A holding brake grips a friction disc, and this piece ties the disc to the motor shaft. Distances are rearward from the shaft shoulder that it butts on.

- Shaft seat 34.98 diameter; key 10 x 8 x 22 with round ends, its top 20.5 from the axis. A circlip groove begins at 23.
- The disc, 6 thick, lies at 9.2 to 15.2 and must slide freely along the shaft by a few tenths.
- The armature, with a bore of 72, stands still round it at 15.2 to 22.8.
- The disc is slid on from the rear, over a bearing of 62 diameter that is already on the shaft. It may arrive slightly off centre.
- Holding torque up to 62 N m, standing still.
- 4,000 a year.

The disc has to clear a 62 bearing, so the drive must sit outside that diameter, yet inside the armature's 72. An involute spline of module 2 with 33 teeth fits: 70 over the tips, which leaves 1 mm to the armature. Its 33 mm pitch radius turns 62 N m into 1880 N, shared by many teeth.

The hub is turned from C45, the spline hobbed and the keyway broached. The key has 12 mm of straight flank and 3.2 of bearing height, so it presses with 62,000 / 17.5 / (12 x 3.2) = 92 MPa, which C45 takes.

The length is 23, from shoulder to circlip. The keyway reaches 20.8 from the axis, 0.3 above the key. A 1.5 chamfer on the rear tips leads the disc on, and a small one in the bore helps the hub on to its seat.

The model, in CadQuery:

```python
"""Brake hub."""

import math
import cadquery as cq

LEAD_IN = 0.5
KEY_W = 10
HUB_SEAT = 35
SPLINE_MODULE = 2
SPLINE_TEETH = 33
SPLINE_LEAD = 1.5
BRAKE_HUB_L = 23
HUB_KEYWAY = 20.8


def polar(r, angle):
    return r * math.cos(math.radians(angle)), r * math.sin(math.radians(angle))


def section(points):
    """A half section of (radius, z) points, revolved about z."""
    return cq.Workplane("XZ").polyline(points).close().revolve(360, (0, 0, 0), (0, 1, 0))


def spline_outline():
    """Involute spline, 20 degrees."""
    pitch, pressure = SPLINE_MODULE * SPLINE_TEETH / 2, math.radians(20)
    base, root, tip = pitch * math.cos(pressure), pitch - 1.25 * SPLINE_MODULE, pitch + SPLINE_MODULE
    involute = lambda angle: math.tan(angle) - angle
    half = lambda r: math.degrees((math.pi * SPLINE_MODULE / 4) / pitch + involute(pressure) - involute(math.acos(min(base / r, 1))))
    middle = (base + tip) / 2
    step = 360 / SPLINE_TEETH
    spline = cq.Workplane("XY").moveTo(*polar(root, -half(base)))
    for tooth in range(SPLINE_TEETH):
        a = tooth * step
        spline = (
            spline.lineTo(*polar(base, a - half(base)))
            .threePointArc(polar(middle, a - half(middle)), polar(tip, a - half(tip)))
            .threePointArc(polar(tip, a), polar(tip, a + half(tip)))
            .threePointArc(polar(middle, a + half(middle)), polar(base, a + half(base)))
            .lineTo(*polar(root, a + half(base)))
            .threePointArc(polar(root, a + step / 2), polar(root, a + step - half(base)))
        )
    return spline.close()


HUB_TIP = SPLINE_MODULE * (SPLINE_TEETH + 2)

hub = (
    spline_outline()
    .moveTo(0, 0)
    .circle(HUB_SEAT / 2)
    .extrude(BRAKE_HUB_L)
    .cut(cq.Workplane("XY").box(HUB_KEYWAY, KEY_W, BRAKE_HUB_L, centered=(False, True, False)))
    .cut(section([(0, 0), (HUB_SEAT / 2 + LEAD_IN, 0), (HUB_SEAT / 2 - LEAD_IN, 2 * LEAD_IN), (0, 2 * LEAD_IN)]))
    .cut(section([(HUB_TIP / 2 - SPLINE_LEAD, BRAKE_HUB_L), (HUB_TIP / 2 + 1, BRAKE_HUB_L - SPLINE_LEAD - 1), (HUB_TIP / 2 + 1, BRAKE_HUB_L)]))  # lead-in for the disc
)

result = hub
```
